A mower's 3 mm deck, about 558 mm wide at this place, carries a 15 kg engine at 3,000 rpm and must be stiffened across its top, just behind the engine. From the crankshaft's axis, the engine's foot reaches 84 mm back, the 3 mm plate under it, which is 224 mm wide and lies on the deck, reaches 86 mm, and the nuts of the generator's slide come as near as 92 mm. Two tensioning screws also push rearward from this stiffener, at 72 mm each side of the middle and 19 mm above the deck, with 150 N each. With the deck fully raised, lift arms and frame rails leave 18 mm above its surface from 222 mm out to the edges, while the fuel tank leaves 128 mm in the middle. The place is wet and full of clippings, and 400 machines are built a year.

Only 8 mm is free between engine and slide, so the stiffener has to be a thin plate on edge. I use 4 mm S235, centred 88 mm behind the crankshaft, with 2 mm of air to the engine's foot and to the slide's nuts. Its front face meets the edge of the plate under the engine.

Height does the work. In the middle 240 mm, where the engine's weight acts, the rib is 46 mm high: 4 × 46³ / 12 = 32,400 mm⁴, where a 100 mm strip of the deck alone has 225 mm⁴. It then slopes down to 12 mm at 215 mm from the middle and keeps that height to its ends, which leaves 6 mm under the arms and rails. Large 40 mm radii at the changes of slope avoid a sudden step in stiffness.

Height is no help against the screws, which bend the plate across its 4 mm. Each gives 150 × 19 = 2,850 N·mm at the weld to the deck. Spread at 45° over 38 mm of plate, with 38 × 4² / 6 = 101 mm³, that is 28 N/mm², far below the 235 N/mm² at which S235 yields.

It is 552 mm long, which ends about 3 mm inside the deck's edges. The tensioning screws bear on its plain rear face, so it needs no holes. Laser cutting gives the whole outline in one operation.

The model, in CadQuery:

```python
"""Rear rib. Stands on the deck between engine and generator; its ends stay under the lift arms and the side rails.

Drawn lying flat: x runs across the mower, y up from the deck and z forward. The origin is on the middle of the lower edge, 88 mm behind the crankshaft's axis.
"""

import cadquery as cq

CUT_W = 550
TIP_GAP = 8
DECK_T = 3
DECK_X = CUT_W / 2 + TIP_GAP + DECK_T
RIB_T = 4
RIB_H = 46
RIB_END_H = 12
RIB_SHOULDER_X = (130, 215)

half = DECK_X - 10
left = [(half, 0), (half, RIB_END_H), (RIB_SHOULDER_X[1], RIB_END_H), (RIB_SHOULDER_X[0], RIB_H)]
rib = (
    cq.Workplane("XY")
    .polyline(left + [(-x, y) for x, y in left[::-1]])
    .close()
    .extrude(RIB_T / 2, both=True)
)

# shoulders
rib = rib.edges("|Z").filter(lambda e: abs(e.Center().x) < half - 1).fillet(40)

# upper corners of the ends
rib = rib.faces("<X or >X").edges("|Z and >Y").fillet(4)

result = rib
```
